This part closes the drive end of a servo motor, holds its front bearing and bolts the motor to a machine. Measure from the mounting face, backward.

- Machine: 114.3 mm bore with an O-ring in its chamfer, four M12 screws on a 200 mm circle at 45°
- The screws' heads are 18 mm across and must be reached straight from behind the motor
- Lip seal 40 × 55 × 7, from 5 mm in front of the face to 2 mm behind it
- Ball bearing 6208 (80 × 18 mm), from 10 to 28 mm; up to 3.7 kN radial
- Stator: regular octagon, 174 mm across flats, its front face at 38 mm, with a 146 mm spigot that reaches 9 mm forward
- Four M8 tie screws from the rear, on a 164 mm circle at 22.5°
- Torque 100 N m at peak; 1200 a year

One casting has to line up the machine's bore, the seal, the bearing and the stator, so all four seats are turned on the same axis. A356 is light and leads the motor's heat into the machine. Sand casting suits 1200 a year without a die.

The front 20 mm is a 174 mm square flange, whose corners take the M12 screws. Behind it the body becomes an octagon like the stator. Its flats at 45° lie 86 mm from the axis, and the screw heads begin at 91 mm, so a key passes straight in. The tie screws' threads, 16 mm deep, sit in the octagon's corners, outside the 146 mm recess.

The pilot is 114.2 mm across and 5 mm high. Between seal and bearing the bore narrows to 48 mm, which gives each a shoulder. The bearing's seat sees 3.7 kN / (80 × 18 mm) = 2.6 MPa, little for aluminium.

The model, in CadQuery:

```python
"""Main front shield."""

import math
import cadquery as cq

DRAFT, DRILL_POINT = 1, 140
PITCH, TAP_DRILL, CLEAR = 1.25, 6.8, 13.5  # M8 thread, M12 clearance
SLIP = 0.1
SQUARE, PILOT, BOLT_R = 174, 114.3, 100
Z = (20, 38)
RECESS = (146, 10)
FRONT = (40, 80, 18)
SEAL = (40, 55, 7)
TIE_R, TIE, TIE_DEPTH = 82, 8, 16
PILOT_H = 5
CHAMFER = 0.5


def clipped(half, corner, r):
    """A square of half size half with its corners cut off and rounded."""
    flat = half - corner
    points = [
        (half, -flat), (half, flat), (flat, half), (-flat, half),
        (-half, flat), (-half, -flat), (-flat, -half), (flat, -half),
    ]
    return cq.Sketch().polygon(points + points[:1]).vertices().fillet(r)


def slab(corner, r, z0, z1, inset):
    """A clipped square drawn in by inset at z0, with draft up to z1."""
    sketch = clipped(SQUARE / 2 - inset, corner - inset * (2 - math.sqrt(2)), r - inset)
    return cq.Workplane("XY", origin=(0, 0, z0)).placeSketch(sketch).extrude(z1 - z0, taper=DRAFT)


seat = Z[1] - RECESS[1]
floor = seat - FRONT[2]

# Flange, octagonal housing and pilot
flange = slab(SQUARE / 16, 3, 0, Z[0], 2 * math.tan(math.radians(DRAFT)))
flange = flange.faces(">Z").edges().fillet(1.5)
housing = slab(SQUARE * 0.293, 5, Z[0] - 2, Z[1], 0.5)
pilot = (
    cq.Workplane("XY", origin=(0, 0, -PILOT_H))
    .circle((PILOT - SLIP) / 2)
    .extrude(PILOT_H)
    .faces("<Z")
    .edges()
    .chamfer(CHAMFER)
)

# Seal seat, shaft passage, bearing seat and recess
seal_r, lip_r = SEAL[1] / 2, SEAL[0] / 2 + 4
relief_r, bearing_r, recess_r = FRONT[1] / 2 - 5, FRONT[1] / 2, RECESS[0] / 2
bore = (
    cq.Workplane("XZ")
    .polyline([
        (0, -PILOT_H),
        (seal_r + CHAMFER, -PILOT_H),
        (seal_r, CHAMFER - PILOT_H),
        (seal_r, 2),
        (lip_r + CHAMFER, 2),
        (lip_r, 2 + CHAMFER),
        (lip_r, floor - 1 - CHAMFER),
        (lip_r + CHAMFER, floor - 1),
        (relief_r, floor - 1),
        (relief_r, floor - CHAMFER),
        (relief_r + CHAMFER, floor),
        (bearing_r, floor),
        (bearing_r, seat - CHAMFER),
        (bearing_r + CHAMFER, seat),
        (recess_r, seat),
        (recess_r, Z[1] - CHAMFER),
        (recess_r + CHAMFER, Z[1]),
        (0, Z[1]),
    ])
    .close()
    .revolve(360, (0, 0), (0, 1))
)

bolts = (
    cq.Workplane("XY")
    .polarArray(BOLT_R, 45, 360, 4)
    .circle(CLEAR / 2)
    .extrude(Z[0] + 1)
)

# Tapped hole with z = 0 on the face
core_r, core_z = TAP_DRILL / 2, -TIE_DEPTH - 3 * PITCH
tap = (
    cq.Workplane("XZ")
    .polyline([
        (0, 1),
        (TIE / 2, 1),
        (TIE / 2, -TIE_DEPTH),
        (core_r, -TIE_DEPTH),
        (core_r, core_z),
        (0, core_z - core_r / math.tan(math.radians(DRILL_POINT / 2))),
    ])
    .close()
    .revolve(360, (0, 0), (0, 1))
    .val()
)
ties = (
    cq.Workplane("XY", origin=(0, 0, Z[1]))
    .polarArray(TIE_R, 22.5, 360, 4)
    .eachpoint(lambda loc: tap.moved(loc), True)
)

result = flange.union(housing).union(pilot).cut(bore).cut(bolts).cut(ties)
```
